- End plate of a small worm drive: it holds the worm's bearing in its bracket and carries the motor.
- Datum: the worm's axis on the bracket's end face; u across, v toward the motor, in mm.
- The bearing's outer ring is 22 in diameter and ends 0.5 inside the face, with shims of 16 x 22 on it.
- The worm's shaft end, 8 in diameter, runs out through the plate to the belt's pulley.
- Worst thrust of the worm outward: 665 N.
- Threads in the bracket: M4 at (8.9, -16) and (-9.1, 16).
- Motor: NEMA 17, 22 mm spigot, M3 threads 31 apart in a square, nominally at v 45.
- A toothed belt links worm and motor; its tension must be adjustable.
- The drive's mounting face lies at v -22.
- Two drives a robot, 120 plates a year.

The thrust sets the thickness. The two screws stand on opposite sides of the bearing, 18.4 mm from its middle, and the shims press on a ring of about 10 mm radius. The bending moment is 332 N · 12 mm = 4 N m. Across the hole some 32 mm of plate remain, so 3 mm gives about 80 MPa, against a yield near 190 for 5052-H32.

A flat laser-cut plate of 44 x 90 mm is enough, then. Its 18 mm hole passes the worm's 8 mm shaft end and keeps a 2 mm land over the shims.

The motor's spigot sits in a slot of 22.4 x 24.4 mm and its screws in slots 5.4 mm long, so it slides 1 mm each way to tension the belt. The plate's lower end stays 0.5 mm off the mounting face.

The part in build123d (millimetres):

```python
"""Motor plate. Lies on the bracket's end, and keeps the worm's bearing in; its slots tension the belt. The worm's axis lies at x = 39.07, y = 22; z = 0 is the bracket's end face."""

import math
from build123d import *

def grid(u, v, centre=(0, 0)):
    """Four points, u and v to each side of a centre."""
    return [(centre[0] + i * u, centre[1] + j * v) for i in (1, -1) for j in (-1, 1)]


CLEAR = {2.5: 2.9, 3: 3.4, 4: 4.5, 5: 5.5, 6: 6.6}  # clearance holes, ISO 273 medium
SHEET = 3
MODULE = 1.25
TEETH = 48
WORM_D = 18
WORM_Z = 22
MOTOR_Z = 67
HELIX = math.degrees(math.asin(MODULE / WORM_D))  # 4 degrees: it locks itself
WHEEL_R = TEETH * MODULE / math.cos(math.radians(HELIX)) / 2
WORM_Y = round(WHEEL_R + WORM_D / 2, 2)
PLATE_BOLTS = [(48, 6), (30, 38)]
STEPPER_BOLTS = grid(15.5, 15.5)  # NEMA 17


def level(z):
    return Plane.XY.offset(z)


def pad(plane, w, h, r=0, at=((0, 0),)):
    """A sketch of rectangles with corner radius r."""
    with BuildSketch(plane) as sketch:
        with Locations(*at):
            if not r:
                Rectangle(w, h)
            elif 2 * r < min(w, h):
                RectangleRounded(w, h, r)
            else:
                SlotOverall(max(w, h), min(w, h), rotation=90 * (h > w))
    return sketch.sketch


def discs(plane, d, at=((0, 0),)):
    with BuildSketch(plane) as sketch:
        with Locations(*at):
            Circle(d / 2)
    return sketch.sketch


def cut(sketch, amount, both=False):
    extrude(sketch, amount, both=both, mode=Mode.SUBTRACT)


with BuildPart() as plate:
    extrude(pad(level(0), 44, 90, 3, [(WORM_Y, 45.5)]), SHEET)
    cut(discs(level(0), 18, [(WORM_Y, WORM_Z)]), SHEET)
    cut(discs(level(0), CLEAR[4], PLATE_BOLTS), SHEET)
    cut(pad(level(0), 22.4, 24.4, 11.2, [(WORM_Y, MOTOR_Z)]), SHEET)
    cut(pad(level(0), CLEAR[3], 5.4, 1.7, [(WORM_Y + u, MOTOR_Z + v) for u, v in STEPPER_BOLTS]), SHEET)

result = plate.part
```
